A gearbox with its motor hangs on the side of a belt drive's head. This part carries both and encloses the shaft coupling. Datum: pulley axis at the head's side face, z outward.
- Head: recess 66 mm, 3.5 deep; M6 threads at ±50 along the beam, 12 above and below the axis.
- Deck: surface 35 mm below the axis, reaching z = 11.
- Gearbox: face at z = 75, 80 mm square, corners turned to 104; spigot 70 × 3; four M6 threads on a 90 circle, screwed from the head's side.
- Coupling: 55 mm in diameter, z 17 to 71. It tolerates only 0.1 mm of shaft offset.
- A clip for the motor's leads needs an M4 thread on one side, 16 above the axis, z = 63.
- Load: 42 Nm of torque, and 5.1 kg centred at z = 200.
- 400 a year.

The coupling's 0.1 mm decides how this piece locates. A spigot of 65.96 mm enters the head with 0.04 mm of play, and a 70 mm recess takes the gearbox; the spigot has to run true to the recess within 0.03 mm. I mill it from a 6061 block.

The body is 80 mm square with a 59 mm bore, 2 mm clear round the coupling. Its four corners are scooped away up to an 11 mm flange, so that the gearbox screws and their key get in from the head's side. At the scoops 4.4 mm of wall remains.

Toward the head, ears 116 by 48 by 10 mm reach the outer M6 threads. Torque loads each screw with 42 / (4 × 0.051) = 206 N. The hanging weight adds 5.1 × 9.81 × 0.2 = 10 Nm. Against it the screws stand only 24 mm apart, one pair above the other, so each upper one is pulled with about 10 / (2 × 0.024) = 208 N, still little for an M6. The underside is relieved by 5.5 mm over the first 12 mm, which clears the deck.

CAD program (build123d, mm):

```python
"""Gearbox adapter. It houses the coupling. Its spigot centres it in the housing; its H7 recess takes the gearbox's 70 spigot. y points down, toward the deck."""

import math
from functools import cache
from build123d import *

BOTH = (-1, 1)
UP = (Align.CENTER, Align.CENTER, Align.MIN)
DOWN = (Align.CENTER, Align.CENTER, Align.MAX)
LEAD_IN = 0.5
PITCH = {3: 0.5, 4: 0.7, 5: 0.8, 6: 1, 8: 1.25, 12: 1.75}
TAP_DRILL = {3: 2.5, 4: 3.3, 5: 4.2, 6: 5, 8: 6.8, 12: 10.2}
CLEAR = {3: 3.4, 4: 4.5, 5: 5.5, 6: 6.6}
SINK_D = {3: 6, 4: 7.5, 5: 9.5, 6: 11}
RUN_ON = 2.5  # pitches of drilled hole under a blind thread
HEAD_W = 98
FRAME, FRAME_CORNER_D, BOLT_CIRCLE = 80, 104, 90
ADAPTER_L, ADAPTER_FLANGE, SCOOP, SCOOP_R, SCOOP_SINK = 75, 11, 16, 8, 1
EAR_L = 116
EAR_T = 10
EAR_R = 4
EAR_SCREW = (50, 12)
DECK_RELIEF, ADAPTER_SPIGOT = (5.5, 12), (66, 3)
RECESS_DEPTH, SPIGOT_PLAY, CAVITY_D = 3.5, 0.04, 59  # a close register, as the coupling takes only 0.1 of offset
GEARBOX_SPIGOT = (70, 3)
BOLT = BOLT_CIRCLE / 2 * math.cos(math.radians(45))
EAR_H = FRAME - 2 * SCOOP
ADAPTER_Y = HEAD_W / 2
LEAD_CLIP_REACH = 16
LEAD_CLIP_Y = 112
LEAD_CLIP_THREAD = 8


def facing(point, normal, x_dir=None):
    """A place whose z axis points along normal."""
    return Location(Plane(point, x_dir or ((0, 1, 0) if normal[0] else (1, 0, 0)), normal))


def grid(us, vs):
    return [(u, v) for u in us for v in vs]


def mirrored(value):
    return (-value, value)


@cache
def tapped(d, depth):
    """The room of a blind tapped hole, down from z = 0."""
    return Solid.make_cylinder(d / 2, depth, -Plane.XY) + Solid.make_cylinder(TAP_DRILL[d] / 2, depth + RUN_ON * PITCH[d], -Plane.XY)


@cache
def bored(d, depth):
    """The room of a fitted hole with its lead-in, down from z = 0."""
    return Solid.make_cylinder(d / 2, depth, -Plane.XY) + Solid.make_cone(d / 2 + LEAD_IN, d / 2, LEAD_IN, -Plane.XY)


def drilled(d, depth):
    return Solid.make_cylinder(d / 2, depth, -Plane.XY)


def ear_screws():
    return grid(mirrored(EAR_SCREW[0]), mirrored(EAR_SCREW[1]))


def frame_bolts():
    return grid(mirrored(BOLT), mirrored(BOLT))


@cache
def frame_outline():
    """The 80 flange, its corners turned off."""
    return Face.make_rect(FRAME, FRAME) & Face(Wire.make_circle(FRAME_CORNER_D / 2))


scoop_end, (spigot_d, spigot) = ADAPTER_L - ADAPTER_FLANGE, ADAPTER_SPIGOT
with BuildPart() as adapter:
    with BuildSketch():
        add(frame_outline())
    extrude(amount=ADAPTER_L)
    for s in BOTH:
        with BuildSketch(Plane.XZ.offset(s * FRAME / 2)):
            with Locations(*[(x, 0) for x in mirrored(FRAME / 2 + SCOOP)]):
                RectangleRounded(4 * SCOOP, 2 * scoop_end, SCOOP_R)
        extrude(amount=-s * SCOOP, mode=Mode.SUBTRACT)
    with BuildSketch():
        RectangleRounded(EAR_L, EAR_H, EAR_R)
    extrude(amount=EAR_T)
    with Locations((0, FRAME / 2, 0)):  # clears the deck
        Box(FRAME, 2 * DECK_RELIEF[0], DECK_RELIEF[1], align=UP, mode=Mode.SUBTRACT)
    Cylinder((spigot_d - SPIGOT_PLAY) / 2, spigot, align=DOWN)
    chamfer(adapter.faces().sort_by(Axis.Z)[0].edges(), LEAD_IN)
    with Locations((0, 0, ADAPTER_L)):
        add(bored(GEARBOX_SPIGOT[0], RECESS_DEPTH), mode=Mode.SUBTRACT)
        add(drilled(CAVITY_D, ADAPTER_L + spigot), mode=Mode.SUBTRACT)
    with Locations(*[(x, y, ADAPTER_L) for x, y in frame_bolts()]):
        add(drilled(CLEAR[6], ADAPTER_FLANGE), mode=Mode.SUBTRACT)
    with Locations(*[(x, y, scoop_end + SCOOP_SINK) for x, y in frame_bolts()]):
        add(drilled(SINK_D[6], SCOOP), mode=Mode.SUBTRACT)
    with Locations(*[(x, y, EAR_T) for x, y in ear_screws()]):
        add(drilled(CLEAR[6], EAR_T), mode=Mode.SUBTRACT)
    with Locations(facing((FRAME / 2, -LEAD_CLIP_REACH, LEAD_CLIP_Y - ADAPTER_Y), (1, 0, 0))):  # for the leads' clip
        add(tapped(4, LEAD_CLIP_THREAD), mode=Mode.SUBTRACT)

result = adapter.part
```
